- Covers a laboratory balance's weighing cell and electronics, holds its display and carries the glass shield: 3 kg, plus 20 N from a hand.
- Datum: x from centre line, y rearward, z from bench.
- Base rim: z 21, z 56 behind y 183; y −110.5 to 247, 174 mm wide in front, 199 behind. Inside it a lip stands up to z 24, 2.8 mm in from the edge. M4 threads (±60, 12), (±82, 135), z 24. Partitions end at y −42.3, z 24 and y 166.3, z 42.
- Shield: seated at z 72.5, screws at (±72, 32), (±72, 158). Its gutter ends at z 82 above (0, 89), where a cell fitting 33 mm wide comes through.
- Display: glass 123 x 64 x 1.1 mm, body 113 x 54 mm. Bubble level: 13 mm, horizontal, at (71, −54). A 0.25 mm film, 85.5 mm long, 170 mm wide in front and 176 behind, frames both and lies flush with the panel.
- Calibration bar, 16 x 70 mm, along x at y 113, z 51: untouched, but caged within 1.5 mm endwise.
- Wiped with 70% ethanol. 8,000 yearly.

One cover has to seat the display, carry the shield, keep liquid from the cell and cage a loose weight. I mould it in glass-filled PBT, which stands ethanol. At 8,000 a year a mould pays, even with a slide for the leaning front.

Top, sides and back are 2.5 mm thick. The front's inside has to draw straight down while its outside leans, so that wall thickens from 1.6 mm at the seam to about 5.5 mm under the panel, and may show sink marks. The front of the top slopes 20° towards the user, and the display's glass lies there on a ledge 4.5 mm wide. The bubble level has its own well with a horizontal floor, because the panel round it slopes.

A chimney of 48 mm bore rises 9 mm above the top round the cell fitting. Liquid that seeps under the shield runs round it instead of into the cell. It ends 0.3 mm below the gutter.

Ribs hang from the ceiling. Two stop 1 mm above the calibration bar and two stand about 1.3 mm from its ends, so they cage it without touching. Two more meet the base's partitions. The screws to the base sit in deep wells and are tightened from above.

CAD program (CadQuery, mm):

```python
"""Housing."""

from math import cos, radians, sin, tan
import cadquery as cq

seam_z = 21
riser_z = 56
housing_z = 72.5
body_x, shoulder_x, nose_x = 99.5, 90.5, 87  # half widths at the seam
nose_y, shoulder_y, body_y, rear_y = -110.5, -33, -9, 247
riser_y = (176, 183)  # foot and top of the step in the seam
wall = 2.5
lip_h = 3
inside_r, root_r = 1.2, 0.6  # inside corners of the mouldings: between walls, and at ribs and bosses
slope, slope_y, nose_lean = 20, -23, 12
panel = cq.Plane(origin=(0, slope_y, housing_z), xDir=(1, 0, 0), normal=(0, -sin(radians(slope)), cos(radians(slope))))
overlay_t = 0.25
window_v = -57
overlay_edge = [(85, -95.5, 10), (88, -10, 2)]
lcd_glass, lcd_body = (123, 64, 1.1), (113, 54, 6)
level_at, level_d, level_z = (71, -54), 13, 48
well_at, well_z = [(s * x, y) for x, y in ((60, 12), (82, 135)) for s in (-1, 1)], 24  # housing screws
front_wall, rear_wall = (-42.3, seam_z + lip_h), (166.3, 42)  # y and foot
gutter_z = 84.5
chimney_d = 48
deck_screws = [(s * 72, y) for y in (32, 158) for s in (-1, 1)]
play = 0.3
pan_y = 89
cell_z = 20
weight_y = 24
weight_z = 31
weight_d = 16
weight_l = 70
end_rib, end_play = (35, 1.8), 1.2  # the housing's rib at each end of the weight, and the room before it


def outline(corners, plane=cq.Plane.XY()):
    """A closed wire through corners (u, v) or (u, v, radius)."""
    face = cq.Face.makeFromWires(cq.Wire.makePolygon([cq.Vector(*c[:2]) for c in corners], close=True))
    for u, v, radius in (c for c in corners if len(c) == 3):
        corner = min(face.Vertices(), key=lambda p: (p.Center() - cq.Vector(u, v)).Length)
        face = face.fillet2D(radius, [corner])
    return cq.Workplane(plane).newObject([face.outerWire().moved(plane.location)]).toPending()


def both(half):
    """The right half of an outline, and its mirror image."""
    return half + [(-u, *rest) for u, *rest in reversed(half)]


def turned(profile):
    """A round piece from its half section (radius, z)."""
    return outline(profile, cq.Plane.XZ()).revolve(360, (0, 0, 0), (0, 1, 0))


def peg(d, z0, z1, draft=1.0, tip_r=0):
    """A boss or core pin, d across at its tip z1 and wider by its draft at its root z0."""
    return turned([(0, z0), (d / 2 + abs(z1 - z0) * tan(radians(draft)), z0), (d / 2, z1, tip_r) if tip_r else (d / 2, z1), (0, z1)])


def at(places, piece):
    """A copy of the piece at each place (x, y)."""
    return cq.Workplane().pushPoints(places).eachpoint(lambda place: piece.val().moved(place))


def rings(body, places, z):
    """The round edges of a body about the places (x, y) at the height z."""
    centres = [cq.Vector(x, y, z) for x, y in places]
    return body.edges().filter(lambda edge: any((edge.Center() - c).Length < 0.1 for c in centres))


def across(profile, half=150):
    """A section (y, z), drawn out to both sides."""
    return outline(profile, cq.Plane.YZ((-half, 0, 0))).extrude(2 * half)


def footprint(z, inset=0.0, front=None):
    """The housing's outline at height z, set in from the seam."""
    front = inset if front is None else front
    jog = 0.2 * inset
    return outline(both([(nose_x - inset, nose_y + front, 12 - inset), (shoulder_x - inset, shoulder_y + jog, 20 + inset),
                         (body_x - inset, body_y + jog, 20 - inset), (body_x - inset, rear_y - inset, 8 - inset)]), cq.Plane.XY((0, 0, z)))


def shell(*levels):
    """A ruled body through outlines (z, inset, inset at the front)."""
    return cq.Workplane(obj=cq.Solid.makeLoft([footprint(*level).val() for level in levels], True))


def riser(gap=0.0):
    """All that lies below the seam between base and housing."""
    return across([(-150, -20), (300, -20), (300, riser_z), (riser_y[1] - gap, riser_z, 3), (riser_y[0] - gap, seam_z, 3), (-150, seam_z)])


def under_top(depth=0.0):
    """All that lies below the housing's top and its sloping panel."""
    z, y = housing_z - depth, slope_y + depth * tan(radians(slope / 2))
    return across([(-150, 0), (300, 0), (300, z), (y, z, 12), (-150, z - (y + 150) * tan(radians(slope)))])


def rim(body, z, way):
    """The edges between the sides of a body and its faces that look up or down (way 1, -1), beyond the height z."""
    caps = [face for face in body.faces().vals() if way * face.normalAt().z > 0.9 and way * (face.Center().z - z) > 0]
    edges = [edge for face in caps for edge in face.Edges()]
    return body.newObject([edge for edge in edges if sum(edge.isSame(other) for other in edges) == 1])


def housing_room():
    room = shell((seam_z - 1, wall, 1.6), (housing_z, wall + 0.9, 2.2)).intersect(under_top(wall))
    return rim(room, seam_z, 1).fillet(1)


def housing_body():
    reach = housing_z + 1 - seam_z
    body = shell((seam_z, 0), (housing_z + 1, 0.9, -reach * tan(radians(nose_lean)))).intersect(under_top())
    return rim(body, seam_z, 1).fillet(0.8)


chimney_z = gutter_z - wall - play

ceiling = housing_z - wall


def rib(x, y, z, draft):
    """A rib x by y at the ceiling, drafted down to the height z."""
    depth = ceiling - z
    thinner = 2 * depth * tan(radians(draft))
    return (cq.Workplane(origin=(0, 0, ceiling)).rect(x, y)
            .workplane(offset=-depth).rect(x - thinner, y - thinner).loft(ruled=True))


room = housing_room()
room = room.cut(at(well_at, peg(13, housing_z, well_z)))
room = rings(room, well_at, ceiling).fillet(inside_r)
room = room.cut(at(deck_screws, peg(7, housing_z, housing_z - 13)))
room = rings(room, deck_screws, ceiling).fillet(root_r)
room = room.cut(at([level_at], peg(level_d + 4.2, housing_z, level_z - 2)))
room = room.edges(cq.selectors.BoxSelector((level_at[0] - 10, level_at[1] - 10, level_z),
                                           (level_at[0] + 10, level_at[1] + 10, housing_z), boundingbox=True)).fillet(root_r)

# ribs that keep the calibration bar from jumping up
rib_y = pan_y + weight_y
room = room.cut(at([(s * 21, rib_y) for s in (-1, 1)], rib(1.8, 16, cell_z + weight_z + weight_d / 2 + 1, 1)))
room = room.edges(cq.selectors.BoxSelector((-23, rib_y - 9, ceiling - 0.1), (23, rib_y + 9, ceiling + 0.1), boundingbox=True)).fillet(root_r)

# ribs that stop the bar endwise
end_x = weight_l / 2 + end_play + end_rib[0] / 2
room = room.cut(at([(s * end_x, rib_y) for s in (-1, 1)], rib(*end_rib, cell_z + weight_z, 0.5)))
room = room.edges(cq.selectors.BoxSelector((-73, rib_y - 2, ceiling - 0.1), (73, rib_y + 2, ceiling + 0.1), boundingbox=True)).fillet(root_r)

for y, top in (front_wall, rear_wall):
    wider = 0.7 + (housing_z - top) * tan(radians(0.5))
    room = room.cut(across([(y - 0.7, top + 0.2), (y + 0.7, top + 0.2), (y + wider, housing_z + 0.2), (y - wider, housing_z + 0.2)]))
    room = room.edges(cq.selectors.BoxSelector((-150, y - 1.3, top + 1), (150, y + 1.3, housing_z))).fillet(root_r)

housing = housing_body().cut(room).cut(riser(0.2))
housing = housing.cut(at(well_at, peg(9, housing_z, well_z + wall, tip_r=root_r)))
housing = housing.cut(at(well_at, peg(4.5, well_z + wall, well_z)))
housing = housing.cut(at(deck_screws, peg(2.8, housing_z, housing_z - 11, 0.5)))
housing = housing.cut(at([level_at], peg(level_d + 0.2, housing_z, level_z, 0.5)))

# a chimney round the cell fitting keeps seepage from the cell
housing = housing.union(at([(0, pan_y)], peg(chimney_d + 3.6, housing_z, chimney_z)))
housing = rings(housing, [(0, pan_y)], housing_z).fillet(inside_r)
housing = housing.cut(at([(0, pan_y)], peg(chimney_d, ceiling, chimney_z)))

housing = housing.cut(outline(both([(u + 0.2, v + 0.2 * (1 if v > window_v else -1), r) for u, v, r in overlay_edge]), panel).extrude(-overlay_t))
for (w, h, _), depth in ((lcd_glass, overlay_t + lcd_glass[2]), (lcd_body, wall)):
    flare = depth * tan(radians(slope + 2))
    inner = cq.Sketch().rect(w + 0.6, h + 0.6).vertices().fillet(0.5)
    outer = cq.Sketch().rect(w + 0.6 + 2 * flare, h + 0.6 + 2 * flare).vertices().fillet(0.5 + flare)
    window = (cq.Workplane(panel).workplane(offset=-depth).center(0, window_v)
              .placeSketch(inner, outer.moved(cq.Location(cq.Vector(0, 0, depth)))).loft(ruled=True))
    housing = housing.cut(window)

result = housing
```
